A tail boom's socket on an unmanned aircraft is held by a main rib in the boom's plane, which is stiff up and down but weak sideways; a second rib, 34 mm further inboard, must take the side load to the wing spar. From the spar's centre, x aft and z up, this rib meets the 40 x 50 mm spar, the front edge of the aluminium socket (82 mm outside, 74 mm bore) at x 169 with its axis at z -26, a 4 mm hinge wire at (155, -5) and two cables at (60, -2) and (66, -5), between wing skins that end at x 147. The tail pushes sideways with about 170 N, 1.72 m behind the socket's front edge, and 24 ribs a year are needed.

The side load makes 170 x 1.72 = 292 N·m. Two ribs 34 mm apart resist it as a couple, so this one is simply pulled or pushed with 8.6 kN. A flat strip from spar to socket is enough. I laser-cut it from 6 mm 6061-T6, which can be welded to the socket.

The rear end is a tongue, 41 mm high where it meets the socket. Only about 75 mm² of the socket's wall lies behind it, so the weld sees some 115 MPa. That is the limit for 6061 beside a weld, and must be proof-loaded. In the plate itself about 24 x 6 mm remains at the 6 mm hole for the hinge wire, at an average of 59 MPa. The tightest place is beside the spar: when the rib is pulled, only two strips above and below the spar hold it, together about 16 x 6 mm, at an average of 90 MPa. They don't share it evenly: the weld's middle lies some 18 mm below the spar's centre, and the strips' middles 30 mm above and 28 mm below it. So the lower strip, 6 x 6 mm, can get 8600 x (30 + 18) / 58 = 7100 N, some 200 MPa, which the proof load must cover too.

These strips pull on the 20 mm of plate ahead of the spar, which bears on the spar's front face and must not be trimmed. As a beam on supports 61 mm apart, loaded over the spar's 50 mm, it takes 8600 x (2 x 61 - 50) / 8 = 77 400 N·mm. With a section modulus of 6 x 20² / 6 = 400 mm³ that is some 195 MPa, and 6061-T6 yields at 240. A 48 x 22 mm window passes both cables.

The part in build123d (millimetres):

```python
"""Inner boom rib. Welded to the socket's front beside the boom rib; the pair takes the tail's side load to the spar. Drawn flat: x aft, y up, with the spar's centre at (1575, 698)."""

import math
from collections import namedtuple
from build123d import *

BOND = 0.1
Panel = namedtuple("Panel", "y0 y1 le0 le1 te cut z top bottom thick camber hinge hinge_z nose droop arm")
WING = Panel(160, 2400, 1290, 1585, 1820, 1722, 683, 710.5, 675.5, 0.18, 0.04, 1730, 693, 15.5, 3, 45)  # NACA 4418
SKIN = 1.5
BOOM_Y = 905
INNER_BOOM_RIB_Y = 871
SPAR_X, SPAR_Z = 1575, 698
SPAR = (40, 50, 4.8)
RIB = 6
WING_LOOM_X = 1609
BOOM_X, BOOM_END_X, BOOM_TOP = 1904, 3720, 724
BOOM_D = 100
BOOM_END_D = 58
BOOM_LENGTH = BOOM_END_X - BOOM_X
BOOM_RISE = math.degrees(math.atan((BOOM_D - BOOM_END_D) / 2 / BOOM_LENGTH))  # keeps the top line level
SOCKET = (158, 74, 82, 98, 24)  # length, bore, outside, collar, its length
CUT = Mode.SUBTRACT


def polar(radius, degrees):
    return radius * math.cos(math.radians(degrees)), radius * math.sin(math.radians(degrees))


def steps(start, end, count):
    return [start + (end - start) * k / count for k in range(count + 1)]


def aerofoil(u, chord, thick, camber, face):
    """Height of the upper (1) or lower (-1) face of a four-digit NACA section, at the share u of its chord."""
    half = 5 * thick * (0.2969 * math.sqrt(u) - 0.126 * u - 0.3516 * u ** 2 + 0.2843 * u ** 3 - 0.1015 * u ** 4)
    line = camber * ((0.8 * u - u * u) / 0.16 if u < 0.4 else (0.2 + 0.8 * u - u * u) / 0.36)
    return chord * (line + face * half)


def panel_point(panel, y, t, face, inset=0):
    """x and z on a skin; t runs from 0 at the leading edge to 1 at the cove."""
    def on_rib(le, t):
        chord, reach = panel.te - le, panel.cut - le
        height = lambda u: panel.z + aerofoil(u * reach / chord, chord, panel.thick, panel.camber, face)
        return Vector(le + reach * t * t, height(t * t) + ((panel.top if face > 0 else panel.bottom) - height(1)) * t ** 4)

    def inside(le):
        if t == 0:
            return Vector(le + inset, panel.z)
        way = (on_rib(le, t + 0.001) - on_rib(le, t - 0.001)).normalized()
        return on_rib(le, t) + (Vector(0, -1 / way.X) if t == 1 else Vector(way.Y, -way.X)) * (face * inset)

    share = (abs(y) - panel.y0) / (panel.y1 - panel.y0)
    share = max(share, 0) if panel is WING else share
    point = inside(panel.le0) * (1 - share) + inside(panel.le1) * share
    return point.X, point.Y


def panel_edge(panel, y, face, inset=0, at=None):
    points = [panel_point(panel, y, t, face, inset) for t in steps(0, 1, 16)]
    return Edge.make_spline([Vector(x, y if at is None else at, z) for x, z in points], parameters=list(range(17)))


def closed(*edges):
    """Edges that start at one point or close to it, joined by straight lines into a loop."""
    a, b = edges
    lines = [Edge.make_line(a @ k, b @ k) for k in (1, 0) if (a @ k - b @ k).length > 1e-6]
    return Wire([a, lines[0], b, *lines[1:]])


def panel_wire(panel, y, inset=0, at=None):
    return closed(panel_edge(panel, y, 1, inset, at), panel_edge(panel, y, -1, inset, at))


def section_face(panel, y, inset=0):
    """A panel's section, laid flat: x along the chord, y up."""
    return Face(Plane.XZ.to_local_coords(panel_wire(panel, y, inset, at=0)))


def frame(origin, x=(1, 0, 0), z=(0, 0, 1)):
    """A place with its z as given and its x as near the given way as that allows."""
    z, x = Vector(z).normalized(), Vector(x)
    x = x if x.cross(z).length > 1e-6 else Vector(0, 1, 0)
    return Plane(origin=origin, x_dir=(x - z * x.dot(z)).normalized(), z_dir=z).location


RIGHT_BOOM = frame((BOOM_X, BOOM_Y, BOOM_TOP - BOOM_D / 2), (0, 0, 1), (polar(1, BOOM_RISE)[0], 0, polar(1, BOOM_RISE)[1]))  # z aft, x up


def window(y, z, width, height, radius=15):
    with BuildSketch(mode=Mode.PRIVATE) as hole:
        with Locations((y, z)):
            RectangleRounded(width, height, min(radius, width / 2 - 0.5, height / 2 - 0.5))
    return hole.sketch


def square_hole(x, z, size):
    return window(x, z, size[0] + 0.3, size[1] + 0.3, 0.1)


def on_boom(z, up):
    point = (RIGHT_BOOM * Pos(up, 0, z)).position
    return point.X, point.Z


SOCKET_FACE = -2  # the ferrule's shoulder lies between socket and boom
SOCKET_FRONT = SOCKET_FACE - SOCKET[0]
OUTER_PLUG = (WING_LOOM_X + 26, WING.hinge_z + 3)

front = SOCKET_FRONT - BOND / 2
with BuildPart() as plate:
    with BuildSketch():
        add(section_face(WING, INNER_BOOM_RIB_Y + RIB / 2, SKIN + BOND))
        Polygon((WING.cut - 4, 679), (WING.cut + 2, 679), on_boom(front, -17), on_boom(front, 24), (WING.cut + 2, 705), (WING.cut - 4, 705), align=None)
        with Locations((SPAR_X - 140, WING.z)):
            Rectangle(200, 200, mode=CUT)
        add(square_hole(SPAR_X, SPAR_Z, SPAR), mode=CUT)
        add(window(*OUTER_PLUG, 48, 22), mode=CUT)
        with Locations((WING.hinge, WING.hinge_z)):
            Circle(6 / 2, mode=CUT)
    extrude(amount=RIB / 2, both=True)

result = plate.part
```
